- Closes the cable end of an industrial plug. Tightening it must seal the cable and grip it in one go.
- Datum: the plug body's end face; positive toward the cable.
- Body: 37 mm outside thread, pitch 1.5, running 9 mm back from the face.
- A slit collet lies on the face. Its flange is 34 mm across and 2.5 thick, and must be clamped hard on the face to squeeze a rubber seal beneath.
- The collet's fingers reach to 15.5. They grip properly when their outside is forced to 15.4 mm across at 13 and 13.9 mm at 15.5.
- The cable is 11 mm and may pull with 150 N.
- Tightened by hand or spanner; opened again for rewiring.
- Rain, -25 to +50 °C, 20,000 a year.

Two jobs, two faces: a flat shoulder for the flange and a cone for the fingers. PA6 is tough and runs well on a plastic thread. The thread is moulded, with a round core that unscrews, so every inner face is made all round.

- **Shoulder:** it lies 7.5 mm inside the nut. Less the 2.5 mm flange, 5 mm of thread engages, over three turns. The bore beyond is 28 mm, so the shoulder covers 3 mm of the flange's rim.
- **Cone:** 13 mm at the mouth, widening by 0.6 mm per millimetre, which meets both finger diameters. The shoulder holds the flange, so a pull on the cable can't draw the fingers deeper and tighten the grip: it is what the nut sets when screwed home. Whether that holds 150 N is still open: pull the 11 mm cable in a moulded plug, also at +50 °C, where the jacket is softest.
- **Walls:** the cone stands as a separate ring inside the nut. Skirt, floor and the hexagon's flats stay near 3 mm, which limits sinks; the hexagon's corners are thicker.
- **Outside:** a round skirt for the hand and a 34 mm hexagon for a spanner.

CAD program (CadQuery, mm):

```python
"""Gland nut. z = 0 is its open end, which lies 5 mm behind the body's end face, at -5 from the datum, when screwed home; the cable leaves toward -z."""

from math import cos, radians, sin, tan
import cadquery as cq

DRAFT = 1
GLAND_THREAD = 37
NUT_D, NUT_SKIRT, NUT_AF, NUT_L = 43, 10, 34, 22
NUT_SHOULDER, NUT_BORE, NUT_MOUTH, CONE_L, CONE_TAPER = 7.5, 28, 13, 7, 0.6


def hexagon(across_flats, radius):
    corner = across_flats / 2 / cos(radians(30))
    points = [(corner * cos(radians(a)), corner * sin(radians(a))) for a in range(30, 390, 60)]
    return cq.Sketch().polygon(points + points[:1]).vertices().fillet(radius)


def turned(*points):
    """Revolves a profile of (diameter, z) about z."""
    return cq.Workplane("XZ").polyline([(d / 2, z) for d, z in points]).close().revolve(360, (0, 0, 0), (0, 1, 0))


wide, top, floor = NUT_MOUTH + CONE_TAPER * CONE_L, CONE_L - NUT_L, 3 - NUT_L
skirt_d = NUT_D - 0.4

skirt = turned((0, 0), (skirt_d + 2 * NUT_SKIRT * tan(radians(DRAFT)), 0), (skirt_d, -NUT_SKIRT), (0, -NUT_SKIRT))
grip = (
    cq.Workplane(cq.Plane(origin=(0, 0, -NUT_SKIRT), xDir=(1, 0, 0), normal=(0, 0, -1)))
    .placeSketch(hexagon(NUT_AF, 2))
    .extrude(NUT_L - NUT_SKIRT, taper=DRAFT)
)
nut = skirt.union(grip).faces("<Z").edges().chamfer(1)
nut = nut.cut(
    turned((0, 0), (GLAND_THREAD, 0), (GLAND_THREAD, -NUT_SHOULDER), (NUT_BORE, -NUT_SHOULDER), (NUT_BORE - 0.4, floor), (wide + 4, floor),
           (wide + 3.6, top), (wide, top), (NUT_MOUTH, -NUT_L), (0, -NUT_L))
)  # thread, shoulder and cone, all round so that the core unscrews

result = nut
```
